Open-sided shuttles need something at the bench's end to keep riders in. Here a hip loop and a grab rail do it, and this part ties both to the seat frame.

Measured back from the bench's front edge, and outward from its middle:
- Three 30 mm square bearers end at 512 mm out, centred 130, 365 and 520 mm back.
- The hip loop, 25 mm round tube, lies along a plane 542 mm out. It touches between about 200 and 335 mm back, and its rear leg ends near 560 mm.
- The grab rail's 25 mm leg stands on top, 520 mm back.
- A rider leans on the loop with 400 N, 350 mm above the bar.
- The ends are within reach of hands and must be closed with stock plugs.
- It stands in the rain; 400 a year.

Between the bearers' ends and the loop's plane there are exactly 30 mm, so a 30 mm square tube touches both. I take 30 x 30 x 1.5 mm mild steel, the bearers' own height, which gives flat faces for every weld.

The load is mostly twist: 400 N x 350 mm is 140 N m. A closed tube is good at that. With a mean width of 28.5 mm, the shear is 140,000 / (2 x 28.5² x 1.5) = 57 MPa. An open angle of the same wall would twist far more.

It is sawn to 470 mm. The front end, at 115 mm, is flush with the first bearer. The rear end goes on to 585 mm, well past the last bearer, because the loop's rear leg is welded there. Square cuts take standard ribbed plugs. Mild steel rusts in the rain, so the bar is painted after welding, before the plugs go in. No holes are needed, and the same bar fits left and right.

The part in CadQuery (millimetres):

```python
"""Side bar. y runs back from the bench's front edge; x and z start at the bar's own axis, 527 mm out from the bench's middle."""

import cadquery as cq


def tube(section, a, b):
    """Box tube (size, size, wall) along y from a to b; the sizes are in the order x, z."""
    u, v, wall = section
    plane = cq.Workplane("XZ", origin=(0, a, 0))
    outer = plane.rect(u, v).extrude(a - b).edges("|Y").fillet(2 * wall)
    bore = plane.rect(u - 2 * wall, v - 2 * wall).extrude(a - b).edges("|Y").fillet(wall)
    return outer.cut(bore)


BEARERS = (130, 365, 520)
BOX30 = (30, 30, 1.5)
SIDE_BAR = (BEARERS[0] - 15, 585)

result = tube(BOX30, *SIDE_BAR)
```
